Lid over the battery bay of a model floatplane, lifted off by hand at every charge. In mm, y aft from the nose, z up, centred across.

- Recess floor at z 41. Recess width there: 13.8 at y 19, 18.2 at y 24.5, 22.6 at y 33, 23.8 at y 43, 22.6 at y 56, 17.8 from y 72 to the end at y 100.5, with corners of radius 3. Walls open upward by about 3°, the straight sides by 2.4°.
- A latch is glued to its front: leg with a flat rear face at y 14.8, 10.2 wide; over it, at z 44.8 to 46.6, a tab 11 wide, hollowed behind to radius 10 in plan, its corners ending at y 15.8; foot 8 wide, 7 long, 1.2 thick, on z 41.
- Cell under it: 9 wide, swelling 0.6, y 37.5 to 69.5, top at z 43; to be held down against 0.6 N.
- On the cell, a connector 6.4 × 3.6, y 33 to 48; leads loop ahead to y 25 and run aft to y 76.
- Behind the cell, the control board and its slide switch, worked by finger with the lid off.
- Behind the lid, at the centre, the light string and the aerial come up a slit 1.2 deep, which glue fills; the string runs on aft in a groove 1.5 wide.
- The pod's top behind is at z 50.
- Splash-tight, crash-proof; 50,000 a year.

A lid that is squeezed into place seals without a gasket, if the material is soft. Expanded polypropylene is, and it survives crashes. I steam-mould it from black beads, about 0.25 mm oversize on each side, 0.2 mm where the sides are straight; the sloping walls make it wedge home and come free easily.

Its underside is a set of pockets that all draw downward. The main one is 10.6 mm wide and its roof is at z 43.5, half a millimetre above the cell, so the lid itself holds the cell down. A second, up to z 47.1, clears the connector and the loop of its leads, and a narrow one takes the leads aft. The crown rises to z 53.8 to leave foam over these rooms, then falls to meet the pod.

Below z 44.8 the front is flat at y 14.8 across the whole recess, to close against the latch's leg; above that it is rounded to 10 mm radius to lie against the tab. A front that is round all the way down stands 1.5 mm clear of the flat leg at its edges, and water that gets through the 0.6 mm behind the tab's corners runs into the bay on both sides. Here it meets foam. The latch slides on from the front, its foot into a shallow bed and the tab's corners over the flat part. A notch in the rear edge stops at z 48.3, so the canopy still seals below it. How tight the joint at the latch is remains to be tested: the leg has 0.2 mm of play ahead of it, where water may still creep down.

The part in FreeCAD (millimetres):

```python
"""Canopy."""

import math
import FreeCAD as App
import Part
from FreeCAD import Vector

DRAFT = 1.5
SLOPE = math.tan(math.radians(DRAFT))
SEAT = 41
CANOPY_PLAN = [(4.5, 12.8), (6.9, 19), (9.1, 24.5), (11.3, 33), (11.9, 43), (11.3, 56), (8.9, 72)]
CANOPY_END, CANOPY_CORNER = 100.5, 3
CANOPY_NOSE = 10  # radius in plan; the tab's rear edge follows it
CANOPY_GRIP = 0.25  # squeeze at the rear end; 0.2 on the straight sides
CROWN = [(12, 5, 41, 44.3), (16, 8, 41.5, 47.7), (24, 10.8, 42, 50.7), (33, 12.6, 42.5, 52.5), (43, 13.1, 43, 53.8), (56, 12.6, 44, 53.8), (72, 11.5, 44, 51.8), (86, 12, 43, 50.6), (105, 12, 42, 50)]
CANOPY_VENTS = (36, 65, 87)
VENT_RING, VENT_D, VENT_DEEP = 1.3, 0.7, 0.4
NOTCH = (2.2, 5.5, 48.3)  # width, length, floor; it is blind, so the rear edge still seals below it
TAB = (5.5, 9.5, 44.8)  # half width, front edge, underside
LATCH_WALL, LATCH_TIP = 1.8, 1.2  # at the leg, and at the ends of tab and foot
LEG_Y = 13
FOOT_L, FOOT_HALF = 7, 4  # glued under the canopy
LATCH_PLAY = 0.2
LEDGE = 2
CELL = (9, 32, 20)  # pouch cell 902030 standing on its edge: thickness, length with its board, width
CELL_AT = (37.5, 23)
CELL_TOP = CELL_AT[1] + CELL[2]
CELL_PLAY, CELL_SWELL = 0.5, 0.6
CELL_SLOT = CELL[0] + 2 * CELL_PLAY + CELL_SWELL
LEAD_BAY = (24.5, 28, 8)  # ahead of the cell, for the loop of its lead: front, floor, width
LEAD_WAY = 5.2  # in the canopy, over the cell
BOARD_Y = 96
CELL_PAD = (3.6, -22)  # minus; plus is mirrored
CELL_PLUG = (6.4, 3.6, 2.5)  # BT2.0: width, height, pitch
CELL_PLUG_L = (6, 4, 9)  # the plug's grip, its nose, the socket
CELL_PLUG_Y = 39  # where the two halves meet; the pair lies on the cell, and lifts out of the hatch on its leads


def even(rows, count):
    """Rows at even steps, on curves through the given ones that never overshoot."""
    steps = [math.hypot(b[0] - a[0], max(abs(v - u) for u, v in zip(a[1:], b[1:]))) for a, b in zip(rows, rows[1:])]
    rates = [[(v - u) / h for u, v in zip(a, b)] for a, b, h in zip(rows, rows[1:], steps)]
    slopes = [rates[0], *([2 * p * q / (p + q) if p * q > 0 else 0 for p, q in zip(a, b)] for a, b in zip(rates, rates[1:])), rates[-1]]
    out = []
    for i in range(count):
        s, k = i * sum(steps) / (count - 1), 0
        while k < len(steps) - 1 and s > steps[k]:
            s, k = s - steps[k], k + 1
        t, h = s / steps[k], steps[k]
        out.append([(1 + 2 * t) * (1 - t) ** 2 * a + t * (1 - t) ** 2 * h * p + t * t * (3 - 2 * t) * b + t * t * (t - 1) * h * q
                    for a, b, p, q in zip(rows[k], rows[k + 1], slopes[k], slopes[k + 1])])
    return out


def oval(y, x0, x1, z0, mid, z1, full, spans=24, draft=DRAFT):
    """A cross section at y whose halves lean in from the widest line by the draft. Fullness 2 is an ellipse, 8 nearly square."""
    x, half, fine = (x0 + x1) / 2, (x1 - x0) / 2, []
    for k in range(-200, 201):
        high, power = (z1 - mid, full[0]) if k > 0 else (z0 - mid, full[1])
        rise, out = (abs(round(f(k * math.pi / 400), 12)) ** (2 / power) for f in (math.sin, math.cos))
        fine.append(complex((half - min(math.tan(math.radians(draft)) * abs(high), 0.6 * half) * rise) * out, mid + high * rise))
    run = [0]
    for a, b in zip(fine, fine[1:]):
        run.append(run[-1] + abs(b - a))
    side, i = [fine[0]], 0
    for k in range(1, spans):
        s = run[-1] * k / spans
        while run[i + 1] <= s:
            i += 1
        side.append(fine[i] + (fine[i + 1] - fine[i]) * (s - run[i]) / (run[i + 1] - run[i]))
    side.append(fine[-1])
    ring = [Vector(x + p.real, y, p.imag) for p in side] + [Vector(x - p.real, y, p.imag) for p in side[-2:0:-1]]
    curve = Part.BSplineCurve()
    curve.interpolate(Points=ring[-2:] + ring[:-2], PeriodicFlag=True, Parameters=[float(k) for k in range(2 * spans + 1)])
    return Part.Wire([curve.toShape()])


def top_of(shape, x, y):
    line = Part.makeLine(Vector(x, y, SEAT + 2), Vector(x, y, SEAT + 30))
    return max(v.Z for v in shape.common(line).Vertexes)


def polygon(points, z):
    corners = [Vector(x, y, z) for x, y in points]
    return Part.makePolygon(corners + corners[:1])


def rectangle(x, y, wide, long):
    return [(x - wide / 2, y - long / 2), (x + wide / 2, y - long / 2), (x + wide / 2, y + long / 2), (x - wide / 2, y + long / 2)]


def drafted(points, low, high):
    """A prism on a convex counterclockwise outline at the first height, that widens by the draft toward the second."""
    grow = SLOPE * abs(high - low)
    corners, wider = [Vector(x, y, 0) for x, y in points], []
    for i, p in enumerate(corners):
        a = (p - corners[i - 1]).cross(Vector(0, 0, 1)).normalize()
        b = (corners[(i + 1) % len(corners)] - p).cross(Vector(0, 0, 1)).normalize()
        q = p + (a + b) * (grow / (1 + a.dot(b)))
        wider.append((q.x, q.y))
    return Part.makeLoft([polygon(points, low), polygon(wider, high)], True, True)


def vent_marks(shape, x, y):
    """The rosette that a steam vent leaves on the foam."""
    spots = [(x, y)] + [(x + VENT_RING * math.cos(k * math.pi / 3), y + VENT_RING * math.sin(k * math.pi / 3)) for k in range(6)]
    marks = []
    for u, v in spots:
        floor = top_of(shape, u, v) - VENT_DEEP
        marks.append(Part.makeLoft([polygon(rectangle(u, v, wide, wide), floor + up) for wide, up in ((VENT_D * 0.7, 0), (VENT_D * 1.2, 3 * VENT_DEEP))], True, True))
    return marks


def canopy_outline(z, grow):
    """The plan of the canopy at height z; its end opens upward by twice the draft, its sides by about as much."""
    grow += 2 * SLOPE * (z - SEAT)
    (_, front), (half, waist) = CANOPY_PLAN[0], CANOPY_PLAN[-1]
    side = [(x * (1 + grow / 11), y - grow * (waist - y) / (waist - front)) for x, y in CANOPY_PLAN]
    half, end = side[-1][0], CANOPY_END + grow
    right, left = Part.BSplineCurve(), Part.BSplineCurve()
    right.interpolate([Vector(x, y, z) for x, y in side])
    left.interpolate([Vector(-x, y, z) for x, y in side])
    r = CANOPY_CORNER
    bend = r * (1 - math.sqrt(0.5))
    a, b, c = Vector(half, end - r, z), Vector(half - bend, end - bend, z), Vector(half - r, end, z)
    d, e, f = Vector(r - half, end, z), Vector(bend - half, end - bend, z), Vector(-half, end - r, z)
    plan = [
        Part.LineSegment(Vector(-side[0][0], side[0][1], z), Vector(side[0][0], side[0][1], z)),
        right,
        Part.LineSegment(Vector(half, waist, z), a),
        Part.Arc(a, b, c),
        Part.LineSegment(c, d),
        Part.Arc(d, e, f),
        Part.LineSegment(f, Vector(-half, waist, z)),
        left,
    ]
    return Part.Wire([curve.toShape() for curve in plan])


def canopy_plug(grow):
    return Part.makeLoft([canopy_outline(z, grow) for z in (SEAT, SEAT + 16)], True, True)


def pocket(y0, y1, wide, mouth, end):
    """A drafted pocket on the centre plane, so wide at its end."""
    return drafted(rectangle(0, (y0 + y1) / 2, wide, y1 - y0), end, mouth)


def crown_body():
    return Part.makeLoft([oval(y, -half, half, SEAT - 30, mid, top, (2.2, 8)) for y, half, mid, top in even(CROWN, 24)], True, False, False, 8)


def canopy_nose(low, high):
    """The round front of the canopy between two heights; it leans in upward by the draft, to leave the upper mould half."""
    radii = (CANOPY_NOSE - SLOPE * (z - TAB[2] + LATCH_WALL) for z in (low, high))
    return Part.makeCone(*radii, high - low, Vector(0, LEG_Y + LATCH_WALL + CANOPY_NOSE, low))


crown, under = crown_body(), SEAT - 1
canopy = canopy_plug(CANOPY_GRIP).common(crown)
# flat front that closes against the latch's leg across the whole recess
canopy = canopy.cut(Part.makeBox(4 * CANOPY_NOSE, LEG_Y + LATCH_WALL, 20, Vector(-2 * CANOPY_NOSE, 0, under)))
# above it, the round nose that the latch's tab lies against
front = Part.makeBox(4 * CANOPY_NOSE, LEG_Y + LATCH_WALL + CANOPY_NOSE / 2, 20, Vector(-2 * CANOPY_NOSE, 0, TAB[2]))
canopy = canopy.cut(front.cut(canopy_nose(TAB[2], TAB[2] + 20)))
# bed for the latch's foot
canopy = canopy.cut(pocket(LEG_Y, LEG_Y + LATCH_WALL + FOOT_L + LATCH_PLAY, 2 * (FOOT_HALF + LATCH_PLAY), under, SEAT + LATCH_TIP))
# room for cell and switch, whose roof holds the cell down; room for the cell's plug; way for the board's lead
canopy = canopy.cut(pocket(CELL_AT[0] - CELL_PLAY, CANOPY_END - 5 * LEDGE, CELL_SLOT, under, CELL_TOP + CELL_PLAY))
canopy = canopy.cut(pocket(LEAD_BAY[0] + 0.5, CELL_PLUG_Y + CELL_PLUG_L[2] + 2, LEAD_BAY[2], under, CELL_TOP + CELL_PLUG[1] + CELL_PLAY))
canopy = canopy.cut(pocket(CELL_PLUG_Y, BOARD_Y + CELL_PAD[1] + 2, LEAD_WAY, under, CELL_TOP + CELL_PLUG[1]))
canopy = canopy.cut([mark for y in CANOPY_VENTS for mark in vent_marks(crown, 0, y)])
wide, long, floor = NOTCH
notch = [(-wide / 2, 1), (-wide / 3, 1.5 - long), (-0.2, -long), (0.2, -long), (wide / 3, 1.5 - long), (wide / 2, 1)]
canopy = canopy.cut(drafted([(x, CANOPY_END + y) for x, y in notch], floor, floor + 5))

result = canopy
Part.show(result)
```
